In a toy car's gearbox this compound gear passes the drive from the first gear to the output gear, 3:1 at each mesh. Distances run along its own 2 mm steel pin, from the gearbox wall at its inner end.

- Walls at 0 and 13.95 mm limit it; their draft brings each up to 0.1 mm nearer. Another wall, at 6.15 to 10.15 mm, comes within 4.5 mm of the pin's axis.
- The first gear and the output gear share an axis 10 mm away. Both are nylon, module 0.5, 20 degrees. The first gear's pinion is shifted out by 0.35 module, to 6.3 mm across its tips, and the output gear in by as much, to 15.9 mm.
- The first gear's 10-tooth pinion lies at 2.75 to 5.9 mm. Its 28-tooth wheel, 14.9 mm across, lies at 0.55 to 2.75 mm and must not be touched; end play can bring it 0.25 mm further out.
- The output gear has 30 teeth at 10.65 to 13.65 mm.
- The housing leaves a radius of 8.4 mm.
- It turns at up to 1,240 rpm, greased. With the wheel stalled at 0.1 N m, the output mesh carries 13 N.
- 400,000 a year.

Both mating gears are nylon, so this one is acetal: unlike plastics wear less against each other. It is moulded in one piece, which keeps wheel and pinion in line at no cost.

From the inner end come a thin sleeve, a 30-tooth wheel 2.2 mm wide, a neck and a 10-tooth pinion 3.65 mm long. The sleeve is only 4.2 mm across because the first gear's wheel turns 2.55 mm from the pin's axis; that leaves 0.45 mm. The neck stiffens the link between the two sets of teeth. It tapers from 6.5 mm across to 6.35 mm at the pinion, whose tips are 6.3 mm across. Had it started at 6.4 mm, it would end at 6.25 mm, and the tips would catch behind it in the mould by 0.03 mm.

At 13 N the pinion's teeth see about 13 / (3 × 0.5 × 0.19) = 46 MPa, with a form factor of 0.19 for a load at the tip of a tooth 0.74 mm thick at its root. Acetal yields at about 65 MPa and stands that for a stall, but it is sensitive to notches, and sharp roots would be just that. So the roots of all the teeth have a radius of 0.1 mm, which stays below the reach of the mating gears' tips.

The 2.1 mm bore is cored from both ends and is narrowest in the middle. The whole gear is 13.45 mm long, which leaves 0.5 mm of end play, less nearly 0.2 mm for the walls' draft. The 30-tooth wheel starts 3.2 mm from the gear's inner end. When this gear and the first gear both run to the near ends of their play, their wheels are then still about 0.3 mm apart. A start at 3 mm would leave only about 0.1 mm, and the gears' tilt on their pins, up to 0.14 mm at each rim, could use that up. At the outer end of its play the wheel keeps about 0.25 mm from the wall at 6.15 mm, that wall's draft included, and at least 2 mm of its width in mesh.

The part in FreeCAD (millimetres):

```python
"""Second gear. z runs along its pin from the gear's own inner end, 0.25 mm from the gearbox wall. GEAR_Y and OUTPUT_Y count from the car's centre line."""

import math
import FreeCAD as App
import Part
from FreeCAD import Vector

DRAFT = 1
PIN_DRAFT = 0.55
MODULE, SHIFT, TOOTH_PLAY = 0.5, 0.35, 0.03  # the play of the bores gives the rest of the backlash
PINION_FORM, WHEEL_FORM = (0.95, 1.45), (1.25, 1.25)  # addendum and dedendum in modules: long teeth keep a contact ratio of 1.2 with the shafts 0.19 further apart
ROOT_R = 0.1  # at the teeth's roots: acetal is sensitive to notches
PINION_TEETH = 10
WHEEL_TEETH = 30
GEAR_Y, GEAR_FACE, GEAR_HUB_D, THRUST = 29.8, 2.2, 4, 0.3
SECOND_WHEEL = 3.2  # keeps off the first gear's wheel when both gears' play brings them together
SECOND_LENGTH = 13.45
OUTPUT_Y = 39.9
GEAR_BORE = 2.1


def line(a, b):
    return Part.LineSegment(a, b).toShape()


def arc(a, b, c):
    return Part.Arc(a, b, c).toShape()


def rounded(corner, before, after, radius):
    """Start, middle and end of the arc that rounds a corner."""
    u, v = (before - corner).normalize(), (after - corner).normalize()
    half = u.getAngle(v) / 2
    reach = radius / math.tan(half)
    middle = corner + (u + v).normalize() * (radius / math.sin(half) - radius)
    return corner + u * reach, middle, corner + v * reach


def polar(radius, degrees):
    return Vector(radius * math.cos(math.radians(degrees)), radius * math.sin(math.radians(degrees)), 0)


def teeth(count, z0, z1):
    """Involute spur teeth of 20 degrees with one on +x. Pinions are shifted out and wheels in."""
    small = count < 17
    addendum, dedendum = PINION_FORM if small else WHEEL_FORM
    shift, pitch, pressure = SHIFT if small else -SHIFT, MODULE * count / 2, math.radians(20)
    base, root, tip = pitch * math.cos(pressure), pitch + MODULE * (shift - dedendum), pitch + MODULE * (shift + addendum)
    involute = lambda angle: math.tan(angle) - angle
    thick = MODULE * (math.pi / 2 + 2 * shift * math.tan(pressure)) - TOOTH_PLAY
    half = lambda r: math.degrees(thick / (2 * pitch) + involute(pressure) - involute(math.acos(min(base / r, 1))))
    step = 360 / count
    at = lambda r, side, k: polar(r, k * step + side * half(r))
    middle = (base + tip) / 2
    edges = []
    for k in range(count):
        # the tooth
        edges.append(arc(at(base, -1, k), at(middle, -1, k), at(tip, -1, k)))
        edges.append(line(at(tip, -1, k), at(tip, 1, k)))
        edges.append(arc(at(tip, 1, k), at(middle, 1, k), at(base, 1, k)))
        # the gap up to the next tooth
        foot, next_foot = at(base, 1, k), at(base, -1, k + 1)
        corner, next_corner = at(root, 1, k), at(root, -1, k + 1)
        first = rounded(corner, foot, next_corner, ROOT_R)
        second = rounded(next_corner, corner, next_foot, ROOT_R)
        edges += [line(foot, first[0]), arc(*first), line(first[2], second[0]), arc(*second), line(second[2], next_foot)]
    face = Part.Face(Part.Wire(edges))
    face.translate(Vector(0, 0, z0))
    return face.extrude(Vector(0, 0, z1 - z0))


def pull(d, z0, z1, draft=DRAFT):
    """Extrudes a disc from z0 to z1, narrowing by the draft."""
    height = abs(z1 - z0)
    return Part.makeCone(d / 2, d / 2 - height * math.tan(math.radians(draft)), height, Vector(0, 0, z0), Vector(0, 0, z1 - z0))


def waisted_bore(d, z0, z1):
    """A long running bore for a 2 mm pin, cored from both ends."""
    r, flare = d / 2, (z1 - z0) / 2 * math.tan(math.radians(PIN_DRAFT))
    lower = Part.makeCone(r + flare, r, (z1 - z0) / 2, Vector(0, 0, z0))
    upper = Part.makeCone(r, r + flare, (z1 - z0) / 2, Vector(0, 0, (z0 + z1) / 2))
    return lower.fuse(upper)


hub = pull(GEAR_HUB_D + 0.2, SECOND_WHEEL, 0)
wheel = teeth(WHEEL_TEETH, SECOND_WHEEL, SECOND_WHEEL + GEAR_FACE)
neck = OUTPUT_Y - GEAR_Y - THRUST
collar = pull(MODULE * (PINION_TEETH + 3), SECOND_WHEEL + GEAR_FACE, neck)  # wider than the pinion's tips all along, so that the mould draws
pinion = teeth(PINION_TEETH, neck, SECOND_LENGTH)
gear = hub.multiFuse([wheel, collar, pinion]).removeSplitter()
gear = gear.cut(waisted_bore(GEAR_BORE, 0, SECOND_LENGTH))

result = gear
Part.show(result)
```
